Inside a sealed lift drive, this part holds a 22 mm gear motor in a housing bore of 26.5 mm. The motor has a 12 mm pilot and four M2 threads on a radius of 8.5 mm. From the motor's front face, a sleeve with a bore of 22 mm and an outside of 25.9 mm stands 6 mm ahead and must be backed by the mount. A screw head of 13 mm turns inside it, and also begins 6 mm ahead. The motor's peak torque is 1.15 N m. If the crawler is snatched up by its platform, the sleeve pushes back with about 1.7 kN. The mount slides in from the rear, and can then be reached only through the housing's two sides. Yearly need: 150.

The gap between motor and sleeve sets the length at 6 mm, so the mount is a simple ring, turned from aluminium 6061. Its outside of 26.45 mm slides into the bore, and its 12 mm hole centres the motor.

Four M2 screws go in from the front. Their heads sit in recesses 2.5 mm deep, so nothing stands proud of the face on which the sleeve bears. A recess 15 mm wide and 2.5 mm deep keeps the turning screw head from rubbing.

Two M3 threads enter from opposite sides at mid-length, where screws through the housing can reach them. They hold torque and thrust. At 1.7 kN each screw takes 850 N / 5.03 mm² = 170 MPa of shear. That is the part's hardest load, and I would prove it by test.

CAD program (OpenSCAD, mm):

```openscad
// Motor mount.

$fn = 96;
eps = 0.01;

RUNNING = 0.05;  // off the mount's outside, so that it slides into the bore
CLEARANCE = 2.4;  // M2
CAP_HEAD = 3.8;
pilot = 12;
screws = [for (k = [0:3]) 8.5 * [cos(45 + 90 * k), sin(45 + 90 * k)]];
UPPER_BORE = 26.5;
MOUNT_T = 6;
MOUNT_RECESS = [15, 2.5];  // diameter, depth


// A place on a round piece: its z points outward.
module radial(radius, angle, z) {
    rotate([0, 0, angle])
        translate([radius, 0, z])
            rotate([0, 90, 0])
                children();
}

module drilled(d, depth) {
    translate([0, 0, -depth])
        cylinder(d = d, h = depth + eps);
}

// The origin is on the face under the head.
module counterbored(depth, above) {
    drilled(CLEARANCE, depth);
    translate([0, 0, above])
        drilled(CAP_HEAD + 0.5, above);
}

module sleeve(bore, d, length, chamfer = 0.3) {
    rotate_extrude()
        polygon([
            [bore / 2, 0],
            [d / 2 - chamfer, 0],
            [d / 2, chamfer],
            [d / 2, length - chamfer],
            [d / 2 - chamfer, length],
            [bore / 2, length]
        ]);
}

module mount() {
    difference() {
        sleeve(pilot, UPPER_BORE - RUNNING, MOUNT_T);

        for (p = screws)
            translate([p.x, p.y, MOUNT_T - MOUNT_RECESS[1]])
                counterbored(MOUNT_T, MOUNT_T);

        translate([0, 0, MOUNT_T])
            drilled(MOUNT_RECESS[0], MOUNT_RECESS[1]);

        for (angle = [0, 180])
            radial(UPPER_BORE / 2, angle, MOUNT_T / 2)
                drilled(3, 8);
    }
}

mount();
```
